A robot's elbow: this part turns on the lower arm and carries the rolling forearm. Origin on the elbow axis (Y, left positive); X forward, Z up. The roll axis runs along X at Z 200.

- From the right: reducer and motor flange, 340 mm, stopping at Y −90; sixteen M12 on a 312 circle, first at 11.25°. A 216 mm motor flange passes on to the left. Its two oil plugs, 25 mm across, sit 122 mm from the elbow axis, one below and one behind, and are reached from the left.
- Roll axis: bearings 190 (X 118 to 150) and 165 (X −216 to −187, standing out of the back face to centre the gear case); seals 160 (X 104 to 116) and 230 (X 164 to 179).
- Gear case: X −205, ten M10 on a 208 circle, first at 14°.
- Dampers: radius 235, ±22° from X at limits, Y −186 to −145.
- Cable clamp: two M6, 40 apart along X, at X 135, Z 336.
- Bracket: Y −52, M8 at X/Z −10/−166 and 56/−152.
- Gauges: reamed 6 mm holes, 8 deep, at the back (X −190, Y −168, Z 0) and on the right (Y −130, X 150, Z 200).

Torque 5.4 kN m, peak 11. Oil inside. 800 yearly.

Two large bores cross at right angles only 200 mm apart, with oil rooms to keep tight. One casting holds them square without a joint between. Ductile iron is stiff and tough enough for the 11 kN m peak, and sand cores form the inside.

The barrel's underside is scooped to 110 mm radius round the elbow axis, so that the 216 mm motor flange passes. The core is cut back there and leaves 13 mm of wall.

The reducer's screws end in a 32 mm wall behind the Y −90 face. Their threads are 21 mm deep and blind, so oil can't follow them out.

Both bearing bores are 0.05 mm under size for a press fit, and ground. They open outwards, so each is machined from its own end. A lug in front, 38 mm thick, meets the dampers, and two gussets tie the barrel to the elbow ring.

Machined faces are cast with 3 mm of stock. Two M12 and three M8 threads on the outside stay free.

The part in CadQuery (millimetres):

```python
"""Arm housing."""

import math
import cadquery as cq


class Bolts:
    """A set of cap screws: their heads bear at head, and their thread begins at joint."""

    def __init__(self, axis, spots, size, length, head, joint):
        self.axis = axis
        self.spots = spots
        self.size = size
        self.length = length
        self.head = head
        self.joint = joint

    def tapped(self):
        """Threads for these screws."""
        out = 1 if self.head > self.joint else -1
        depth = math.ceil(self.length - abs(self.head - self.joint) + 1.6 * PITCH[self.size])
        return tapped(self.axis, self.spots, self.size, self.joint, -out * depth)


def polar(radius, angle, centre=(0, 0)):
    return (centre[0] + radius * math.cos(math.radians(angle)), centre[1] + radius * math.sin(math.radians(angle)))


def ring(radius, count, start=0, centre=(0, 0)):
    return [polar(radius, start + 360 * k / count, centre) for k in range(count)]


PITCH = {6: 1, 8: 1.25, 10: 1.5, 12: 1.75}
COUNTERBORE = {8: 15}
STOCK = 3  # on machined faces of castings
PRESS = 0.05
CLAMP_SPAN, CLAMP_HIGH = 40, 42  # DIN 3015-1 clamps, group 4: between their screws, and their height
GAUGE = (6, 8)
ELBOW_RISE = 200
CASE_3_D = 340
TUBE = (0, ELBOW_RISE)
BARREL_BACK, BARREL_FRONT = -205, 180
BARREL = [(0, BARREL_BACK - STOCK), (128, BARREL_BACK - STOCK), (126, -165, 20), (112, -130, 40), (112, 50, 40), (130, 90, 30), (130, BARREL_FRONT + STOCK, 4), (0, BARREL_FRONT + STOCK)]
BARREL_ROOM = [(0, -215), (79.5, -215), (79.5, -190), (75, -190), (75, -110), (70, -60), (70, 45), (75, 60), (75, 121), (92, 121), (92, 153), (97, 153), (97, 167), (112, 167), (112, 190), (0, 190)]
FLANGE_3_SEAT = -90
ELBOW_WALL = -58
ELBOW_HUB = [(0, ELBOW_WALL), (186, ELBOW_WALL, 20), (190, -183, 4), (0, -183)]
ELBOW_WEB = [(172, 190), (176, 20), (0, 0), (-172, -35), (-204, 40, 30), (-204, 190)]
ELBOW_GUSSET = [(-80, -85), (-55, -85, 10), (20, 20, 150), (100, 135), (-80, 135)]
GUSSET_HOLES = [(-45, -48), (-44, 58), (32, 62)]
CASE_3_BOLTS = Bolts("Y", ring(156, 16, 11.25), 12, 90, -162, FLANGE_3_SEAT)
OIL_3 = [polar(122, 270), polar(122, 180)]
TOP_CLAMP = (135, 0, ELBOW_RISE + 136)
COLLAR_HOLES, RIB_HOLE = [(131, ELBOW_RISE + z) for z in (0, 45)], (-130, 328)
ELBOW_BRACKET_BOLTS = Bolts("Y", [(-10, -166), (56, -152)], 8, 16, ELBOW_WALL + 10, ELBOW_WALL + 6)
GEAR_CASE_BOLTS = Bolts("X", ring(104, 10, 14, TUBE), 10, 25, -214, BARREL_BACK)
TOP_CLAMP_BOLTS = Bolts("Z", [(TOP_CLAMP[0] + s * CLAMP_SPAN / 2, TOP_CLAMP[1]) for s in (-1, 1)], 6, 50, TOP_CLAMP[2] + CLAMP_HIGH, TOP_CLAMP[2])


def point(axis, spot, level):
    u, v = spot
    return cq.Vector(*{"X": (level, u, v), "Y": (u, level, v), "Z": (u, v, level)}[axis])


def outline(plane, corners):
    """A closed wire on a workplane, with its corners (x, y, radius) rounded."""
    points = [cq.Vector(c[0], c[1], 0) for c in corners]
    wire = plane
    for k, (p, corner) in enumerate(zip(points, corners)):
        r = corner[2] if len(corner) > 2 else 0
        first = p
        if r:
            a, b = (points[k - 1] - p).normalized(), (points[(k + 1) % len(points)] - p).normalized()
            half = a.getAngle(b) / 2
            first = p + a * (r / math.tan(half))
            middle = p + (a + b).normalized() * (r / math.sin(half) - r)
            last = p + b * (r / math.tan(half))
        wire = wire.lineTo(first.x, first.y) if k else wire.moveTo(first.x, first.y)
        if r:
            wire = wire.threePointArc((middle.x, middle.y), (last.x, last.y))
    return wire.close()


def revolved(axis, profile, centre=(0, 0)):
    """A profile of (radius, level) turned about an axis through centre."""
    outward, along = point(axis, (0, -1), 0), point(axis, (0, 0), 1)
    section = cq.Workplane(cq.Plane(point(axis, centre, 0), outward, outward.cross(along)))
    return outline(section, profile).revolve(360, (0, 0, 0), (0, 1, 0))


def seat(axis, centre, d, mouth, floor, lead=0):
    """A milled round pocket or face from mouth to floor. lead: its chamfer."""
    r = d / 2
    down = 1 if floor > mouth else -1
    edge = [(r + lead, mouth), (r, mouth + down * lead)] if lead else [(r, mouth)]
    return revolved(axis, [(0, mouth), *edge, (r, floor), (0, floor)], centre).val()


def drilled(axis, spots, d, mouth, floor, thread=0, flat=False):
    """Drilled holes from mouth to floor. thread: how deep they are tapped."""
    down = 1 if floor > mouth else -1
    r = tap_drill(d) / 2 if thread else d / 2
    step = [(d / 2, mouth + down * thread), (r, mouth + down * thread)] if thread else []
    tip = 0 if flat else r / math.tan(math.radians(59))
    profile = [(0, mouth), (d / 2, mouth), *step, (r, floor), (0, floor + down * tip)]
    return [revolved(axis, profile, spot).val() for spot in spots]


def tapped(axis, spots, size, mouth, depth):
    """Blind threads; depth is signed along the axis, and the drill goes two pitches further."""
    return drilled(axis, spots, size, mouth, mouth + depth + math.copysign(2 * PITCH[size], depth), thread=abs(depth))


def tap_drill(size):
    return round(size - PITCH[size] + 0.01, 1)


def gauge_hole(axis, spot, face, out):
    return drilled(axis, [spot], GAUGE[0], face + out * 2, face - out * GAUGE[1], flat=True)


HOUSING_CUTS = [
    *drilled("Y", [(222, -25), (222, 25)], 9, -180, -139),  # fixture holes
    *drilled("Y", [(-191, 62)], 9, -92, ELBOW_WALL),  # fixture holes
    *drilled("X", GUSSET_HOLES, 9, 170, 140),  # fixture holes
    *drilled("X", GUSSET_HOLES, 9, -170, -140),  # fixture holes
    seat("Y", (0, 0), CASE_3_D, -183, FLANGE_3_SEAT - STOCK, lead=1),
    seat("Y", (0, 0), CASE_3_D, FLANGE_3_SEAT - STOCK, FLANGE_3_SEAT),
    *CASE_3_BOLTS.tapped(),
    seat("X", TUBE, 270, BARREL_FRONT + STOCK, BARREL_FRONT),
    seat("X", TUBE, 230, BARREL_FRONT, 164, lead=1),
    seat("X", TUBE, 210, 164, 150),
    seat("X", TUBE, 190 - PRESS, 150, 118, lead=1),
    seat("X", TUBE, 160, 118, 104, lead=1),
    seat("X", TUBE, 270, BARREL_BACK - STOCK, BARREL_BACK),
    seat("X", TUBE, 165 - PRESS, BARREL_BACK, -187, lead=1),
    *GEAR_CASE_BOLTS.tapped(),
    *ELBOW_BRACKET_BOLTS.tapped(),
    *TOP_CLAMP_BOLTS.tapped(),
    *tapped("Z", [(20, 0), (-110, 0)], 12, ELBOW_RISE + 128, -18),
    *tapped("Y", COLLAR_HOLES[:1], 8, 130, -12),
    *tapped("Y", [RIB_HOLE], 8, 74, -12),
    *drilled("Y", COLLAR_HOLES[1:], COUNTERBORE[8], 126, 118, flat=True),  # a flat for the drill to start on
    *tapped("Y", COLLAR_HOLES[1:], 8, 118, -12),
    *gauge_hole("X", (-168, 0), -190, -1),
    *gauge_hole("Y", (150, ELBOW_RISE), -130, -1),
]


def arm_housing_casting():
    housing = revolved("X", BARREL, TUBE).union(revolved("Y", ELBOW_HUB))
    housing = housing.union(outline(cq.Workplane("XZ", origin=(0, ELBOW_WALL - 1, 0)), ELBOW_WEB).extrude(92 + ELBOW_WALL - 1))
    for x in (-166, 146):
        gusset = outline(cq.Workplane("YZ", origin=(x, 0, 0)), ELBOW_GUSSET).extrude(20)
        housing = housing.union(gusset.faces("|X").edges().fillet(5))

    # meets the dampers
    lug = outline(cq.Workplane("XZ", origin=(0, -140, 0)), [(160, -63), (256, -52, 10), (256, 52, 10), (160, 63)]).extrude(38)
    housing = housing.union(lug.faces("|Y").edges().fillet(5))

    clamp_pad = cq.Workplane("XY", origin=(TOP_CLAMP[0], 0, 300)).rect(72, 40).extrude(TOP_CLAMP[2] - 300).edges("|Z").fillet(8)
    housing = housing.union(clamp_pad)
    for x in (20, -110):
        housing = housing.union(revolved("Z", [(0, 300), (22, 300), (17, ELBOW_RISE + 128), (0, ELBOW_RISE + 128)], (x, 0)))

    # leads up to the gear case's hump
    rib = outline(cq.Workplane("XZ", origin=(0, 74, 0)), [(50, 262), (50, 286, 10), (-130, 345, 30), (-202, 345, 8), (-202, 262)]).extrude(22)
    housing = housing.union(rib.faces("|Y").edges().fillet(5))

    bracket_pad = outline(
        cq.Workplane("XZ", origin=(0, ELBOW_BRACKET_BOLTS.joint, 0)),
        [(-26, -180, 6), (72, -165, 6), (72, -140, 6), (-26, -146, 6)],
    ).extrude(88 + ELBOW_BRACKET_BOLTS.joint)
    housing = housing.union(bracket_pad)

    housing = housing.cut(revolved("X", BARREL_ROOM, TUBE))
    elbow_room = (
        revolved("X", [(0, -150), (60, -150), (88, -120, 20), (88, 60, 20), (60, 100), (0, 100)], (3, ELBOW_RISE + 9))
        .cut(cq.Workplane("XZ", origin=(0, 150, 0)).circle(246 / 2).extrude(270))
        .cut(cq.Workplane("XZ", origin=(0, -55, 0)).circle(348 / 2).extrude(65))
    )
    return (
        housing.cut(elbow_room)
        .cut(cq.Workplane("XZ", origin=(0, FLANGE_3_SEAT - STOCK, 0)).circle(CASE_3_D / 2 - STOCK).extrude(190 + FLANGE_3_SEAT - STOCK))
        .cut(cq.Workplane("XZ", origin=(0, 150, 0)).circle(220 / 2).extrude(250))
        .cut(cq.Workplane("XZ", origin=(0, -50, 0)).pushPoints(OIL_3).circle(36 / 2).extrude(50))
    )


result = arm_housing_casting().cut(cq.Workplane("XY").newObject(HOUSING_CUTS))
```
